A take-out robot's beam stands on a pedestal over a press platen, and this is one of its two side members; 120 are needed a year. It joins a foot plate 460 mm deep to a top plate 350 mm deep, whose underside is 540 mm above the foot and whose front edge is 20 mm behind the foot's; the pair stands 340 mm apart, tied by a 15 mm web with its front face 204 mm behind the top plate's front edge, and the foot's M20 bolts lie 90 mm outward from each member's inner face. The overhanging beam puts up to 32 kN of compression or 26 kN of pull on one member, the carriage's stops push its top sideways, along the beam, with 2.3 kN, and the pedestal must not sway visibly.

Stress hardly matters here: 32 kN on the narrowest section, 320 x 35, is 2.9 MPa. The web takes most of the sway, but I want each member stiff without its help: a 35 mm plate held at both ends moves 0.13 mm under 2.3 kN. Stiffness goes with the cube of thickness, so 20 mm would give 0.7 mm.

I make it from S235 plate, which welds without preheating at this size, flame cut to one outline. It is 420 deep at the bottom, which leaves 20 of the foot at front and rear for the weld. From 420 up, the rear edge slopes in to 320 at the top, so it ends 30 inside the top plate's rear edge. The outer face stays 55 from the M20 bolts' centres, which leaves room for a key. The edges are broken by 0.5 for the paint. There is also one 10 mm hole, 34 from the front edge.

The model, in CadQuery:

```python
"""Upright."""

import cadquery as cq

EDGE_BREAK = 0.5
FOOT_T = 25
UPRIGHT_T = 35
UPRIGHT_DEPTH = 420
UPRIGHT_TOP = 320
UPRIGHT_KNEE = 445
UPRIGHT_HOLE_AT, UPRIGHT_HOLE_D = (34, 300), 10
TOP_T = 35
BEAM_Z = 600

top = BEAM_Z - TOP_T - FOOT_T
upright = (
    cq.Workplane("YZ")
    .polyline([(0, 0), (UPRIGHT_DEPTH, 0), (UPRIGHT_DEPTH, UPRIGHT_KNEE - FOOT_T), (UPRIGHT_TOP, top), (0, top)])
    .close()
    .extrude(UPRIGHT_T)
    .faces("<X or >X")
    .edges()
    .chamfer(EDGE_BREAK)
    .copyWorkplane(cq.Workplane("YZ", origin=(UPRIGHT_T, 0, 0)))
    .pushPoints([(UPRIGHT_HOLE_AT[0], UPRIGHT_HOLE_AT[1] - FOOT_T)])
    .hole(UPRIGHT_HOLE_D)
)

result = upright
```
